The arm of a lifting robot is a steel tube, 200 wide, 150 high and 8 mm thick, welded square onto an upright carriage plate. Two of your parts stand on the tube's top, 79 mm to each side of its middle, and stiffen that corner. The tube's top is flat out to 84 mm.

Measure from the plate's face and the tube's top. At the plate the arm's weight bends the tube with 3.4 kN m, tips down, and braking adds 40 percent. This happens with every sack, over a million times a year. A bellows frame overhangs the plate 100 mm above the tube. Along the tube there is room for 850 mm. All of it travels up and down, so spare mass counts. Painted surroundings, dusty air. 300 a year.

The load pulls on the top edge, and repeats, so the rib must add depth at the plate and fade out without a hard end. It is 95 mm high at the plate, 5 mm under the bellows frame, runs level for 36 mm and then tapers over its 660 mm length to 14 mm.

It is S235, 8 mm like the tube, laser-cut and welded to both neighbours. At 79 mm from the middle its outer face lies at 83 mm, still on the flat. The tube's own weld to the plate, about 7 mm high, runs through the rib's lower corner, and a square corner would not seat. So that corner is cut off by 10 mm at 45 degrees, which clears the weld by 2 mm.

Four holes, from 66 down to 46 mm, follow the taper and take 0.6 kg out of 2.3. At the first one a strip 12 mm high is left above and below. Tube and both ribs together have about 25e6 mm⁴ there, so the top edge sees 3.4e6 x 157 / 25e6 = 21 MPa at rest and about 30 when braking. The welds' life is to be tested.

Further out the rib stays whole. Seven more holes, from 40 mm down to 8, would save another 0.2 kg, but they would lie too close to the tube. Only 4.1 to 5.4 mm would be left under them, and even a 3 mm fillet weld climbs 4.2 mm up the rib, so it would melt into their edges. The last of the four has 6.6 mm under it.

The part in FreeCAD (millimetres):

```python
"""Inner rib. It lies on its side here: x runs out from the plate's face, y up from the tube's top."""

import FreeCAD as App
import Part
from FreeCAD import Vector

INNER_RIB = (660, 95)
INNER_RIB_T = 8
INNER_RIB_TIP = 14
INNER_RIB_FLAT = 36
INNER_RIB_CORNER = 10  # cut off, to clear the tube's weld to the plate
RIB_HOLES = ((70, 66), (160, 58), (240, 52), (312, 46))  # from the carriage, diameter; further out the weld along the tube would melt into them
Z = Vector(0, 0, 1)


def outline(*corners):
    points = [Vector(x, y, 0) for x, y in corners]
    return Part.Face(Part.makePolygon(points + points[:1]))


def make_inner_rib():
    length, height = INNER_RIB
    slope = (height - INNER_RIB_TIP) / (length - INNER_RIB_FLAT)
    rib = outline((0, INNER_RIB_CORNER), (INNER_RIB_CORNER, 0), (length, 0), (length, INNER_RIB_TIP), (INNER_RIB_FLAT, height), (0, height)).extrude(Z * INNER_RIB_T)
    for x, d in RIB_HOLES:
        y = (INNER_RIB_TIP + slope * (length - x)) / 2
        rib = rib.cut(Part.makeCylinder(d / 2, INNER_RIB_T, Vector(x, y, 0)))
    return rib


result = make_inner_rib()
Part.show(result)
```
